- Carries a row of twelve tool forks and hangs from a sliding plate. X = 0 is the line of the forks' backs, X forward; Y = 0 is the row's middle.
- Forks: pitch 105 mm, 60 mm wide at the root, all to be lined up at X 0. Each has two M6 screws at X 8.5, 42 mm apart, entering 12 mm.
- Sliding plate: lies on top behind X −20, its underside 3 mm above the forks' undersides. Eight M6 screws at X −47 and −27, Y ±68 and ±173, enter 10.5 mm. Two 6 mm pins at X −44, Y ±150 stand 8 mm proud.
- Load: 20 N a fork at X 86. Loaded forks must agree in height within 0.3 mm, plate and guides included.
- Room: 80 mm cutters hang at X 86; 40 mm is free below the plate.
- Shop: the mill is too short for the row. A router table takes it; tapping and reaming go on a drill press.
- 300 a year.

Stiffness sets the section. At each end, four tools hang outside the outer plate screws, 90 to 405 mm away. In a bar 83 mm wide and 28 mm thick they lower the last fork's seat by 0.11 mm, 0.02 mm of it by twist, as they hang well in front of the bar; at 20 mm thick it would be 0.31 mm.

The bar is 6061-T6, cut on the router table from 30 mm flat. Both faces lose 1 mm and the fork seat is cut last, which keeps it straight. The seat is 3 mm deep, and its step at X 0 lines up all the forks.

The front edge at X 30 supports the fork roots and stays 16 mm clear of the cutters. At 1,220 mm long, the bar reaches just past the outer fork roots.

M6 threads are 15 mm deep. The pins press into 5.98 mm reamed holes, 9 mm deep. The rear corners are rounded to 20 mm, and the bar is anodised.

The model, in CadQuery:

```python
"""Fork bar."""

import cadquery as cq

M6 = 6
M6_CORE, TAP_DEPTH, CORE_DEPTH = 5, 15, 18
DOWEL_TIGHT = 5.98
DOWEL_DRILL, REAM_DEPTH, DOWEL_DEPTH = 5.8, 9, 11
EDGE_BREAK = 0.5
POCKETS, PITCH = 12, 105
BAR_L, BAR_BACK, BAR_FRONT, BAR_R = 1220, -53, 30, 20
BAR_T, STEP_DEPTH = 28, 3  # thick enough to keep the loaded seats level within 0.3
FORK_SCREW_X = 8.5
FORK_SCREW_PITCH = 42
BAR_SCREWS = [(x, y) for x in (-47, -27) for y in (-173, -68, 68, 173)]
BAR_DOWELS = [(-44, -150), (-44, 150)]
STEP_Z = BAR_T - STEP_DEPTH
FORK_YS = [(k - (POCKETS - 1) / 2) * PITCH for k in range(POCKETS)]
FORK_SEATS = [(FORK_SCREW_X, side * FORK_SCREW_PITCH / 2) for side in (-1, 1)]
FORK_SCREWS = [(x, middle + y) for middle in FORK_YS for x, y in FORK_SEATS]

step = cq.Workplane("XY", origin=(0, 0, STEP_Z)).box(
    BAR_FRONT, BAR_L, STEP_DEPTH, centered=(False, True, False)
)

bar = (
    cq.Workplane("XY", origin=(BAR_BACK, 0, 0))
    .box(BAR_FRONT - BAR_BACK, BAR_L, BAR_T, centered=(False, True, False))
    .edges("|Z and <X")
    .fillet(BAR_R)
    .cut(step)
    .faces(">Z")
    .edges(">X")
    .chamfer(EDGE_BREAK)
)

bar = (
    bar.copyWorkplane(cq.Workplane("XY", origin=(0, 0, STEP_Z)))
    .pushPoints(FORK_SCREWS)
    .cboreHole(M6_CORE, M6, TAP_DEPTH, CORE_DEPTH)
    .copyWorkplane(cq.Workplane("XY", origin=(0, 0, BAR_T)))
    .pushPoints(BAR_SCREWS)
    .cboreHole(M6_CORE, M6, TAP_DEPTH, CORE_DEPTH)
    .copyWorkplane(cq.Workplane("XY", origin=(0, 0, BAR_T)))
    .pushPoints(BAR_DOWELS)
    .cboreHole(DOWEL_DRILL, DOWEL_TIGHT, REAM_DEPTH, DOWEL_DEPTH)
)

result = bar
```
